A wheeled indoor crane has an upright mild steel tube, 20 mm across with a 2 mm wall, beside its mast. The air hose of a pressure suit hangs down there and needs a point on the tube to be tied to, between 600 and 660 mm above the floor, using a cable tie up to 6 mm wide. Allow for a careless tug of 100 N in any direction. One is needed.

The job is a hole that stands clear of a round tube. I cut a small tab by laser from 5 mm S235 plate and weld its straight edge along the tube, in line with the tube's axis. The edge is 38 mm long, from 612 to 650 mm above the floor.

The hole is 7 mm, so a 6 mm tie passes. Its centre is 9 mm from the tube, which leaves at least 5 mm of metal all round. The worst tug is square to the plate: 100 N × 9 mm on a 38 × 5 mm section gives about 6 MPa, so load doesn't set the thickness. The tab reaches out 19 mm at the top and tapers toward the bottom. Its two outer corners are rounded to 4 mm because hands and hoses pass here.

The model, in CadQuery:

```python
"""Stay tab. The suit's supply hose is tied to it.
Drawn lying flat: x runs out from the tube's side, y is the height above the floor, and z goes through the plate."""

import cadquery as cq

t = 5
low, high, reach = 612, 650, 20  # the tab's lower and upper end, and its reach before the corner is rounded

result = (
    cq.Workplane("XY")
    .polyline([(0, low), (reach - 8, low + 4), (reach, high), (0, high)])
    .close()
    .extrude(t)
    .edges("|Z")
    .edges("not <X")
    .fillet(4)
    .faces(">Z")
    .workplane(origin=(0, 0, 0))
    .pushPoints([(reach / 2 - 1, high - 9)])
    .hole(7)
)
```
